- Function: the fixed half of a friction joint that lets a welder tilt the torch 10° each way, with a firm end to the movement, and lock it with one screw.
- It mounts in an aluminium plate 6 mm thick with a 14 mm through hole; the hole's axis and the plate's front face are the datum.
- The moving half is a flat steel disc 30 mm across. A 4 mm pin stands 3 mm out of it, 11 mm from the axis. At no tilt, the line from the axis to the pin is square to the plate's long edges.
- An M6 screw on the axis, with an 18 mm washer on the plate's back, draws everything together.
- The two halves may meet up to 10 mm in front of the plate.
- It must hold 25 N at the nozzle's tip, 127 mm from the axis.
- Outdoors, near spatter. 60 a year.

The joint must resist 25 × 0.127 = 3.2 N m by friction. On a 30 mm face the mean radius is about 10 mm, so at a friction of 0.15 the screw has to pull 2.1 kN. An M6 does that easily, and the seat can match the other disc's diameter.

Stainless 303 keeps the rubbing face free of rust and turns well. The disc is 8 mm thick. A curved slot 3.5 mm deep is milled in its face for the pin, and 4.5 mm remains beneath. The slot's ends stop the tilt at 10°.

Behind the disc a 14.04 mm spigot presses into the plate. It is 5.5 mm long, half a millimetre short of the plate's back, so the washer pulls on the plate and not on the spigot. The bore is 6.4 mm, free on the screw. The round spigot doesn't set the slot's direction, so the seat is pressed in with the middle of the slot square to the plate's long edges. Each degree off takes a degree of tilt from one side and adds it to the other.

CAD program (CadQuery, mm):

```python
"""Swivel seat."""

from math import cos, radians, sin
import cadquery as cq

TIGHT = 0.04  # goes on the shaft in a press fit
LEAD_IN = 0.5
STOP_PIN = (4, 3)
DISC_D = 30
DISC_T = 8
DISC_SPIGOT = 14
SWIVEL_BORE = 6.4
SLOTTED_T = 6
TILT, TILT_PIN_R = 10, 11


def curved_slot(plane, pin, r, tilt, play=0.1):
    """The way of a stop pin or a screw, sunk into the plane; its ends stop the sweep."""
    half = (pin[0] + play) / 2
    a = radians(tilt)
    inner, outer = r - half, r + half
    # the middle of the round end
    x, y = r * cos(a) - half * sin(a), r * sin(a) + half * cos(a)
    return (
        plane.moveTo(inner * cos(a), -inner * sin(a))
        .threePointArc((inner, 0), (inner * cos(a), inner * sin(a)))
        .threePointArc((x, y), (outer * cos(a), outer * sin(a)))
        .threePointArc((outer, 0), (outer * cos(a), -outer * sin(a)))
        .threePointArc((x, -y), (inner * cos(a), -inner * sin(a)))
        .close()
        .extrude(-(pin[1] + 0.5))
    )


def make_swivel_seat():
    spigot_r = (DISC_SPIGOT + TIGHT) / 2
    disc_r = DISC_D / 2
    bore_r = SWIVEL_BORE / 2
    bottom = 0.5 - SLOTTED_T
    disc = (
        cq.Workplane("XZ")
        .polyline([
            (spigot_r - LEAD_IN, bottom),
            (spigot_r, bottom + LEAD_IN),
            (spigot_r, 0),
            (disc_r - LEAD_IN, 0),
            (disc_r, LEAD_IN),
            (disc_r, DISC_T - LEAD_IN),
            (disc_r - LEAD_IN, DISC_T),
            (bore_r + LEAD_IN, DISC_T),
            (bore_r, DISC_T - LEAD_IN),
            (bore_r, bottom + LEAD_IN),
            (bore_r + LEAD_IN, bottom),
        ])
        .close()
        .revolve(360, (0, 0), (0, 1))
    )
    top = cq.Workplane("XY", origin=(0, 0, DISC_T))
    return disc.cut(curved_slot(top, STOP_PIN, TILT_PIN_R, TILT))


result = make_swivel_seat()
```
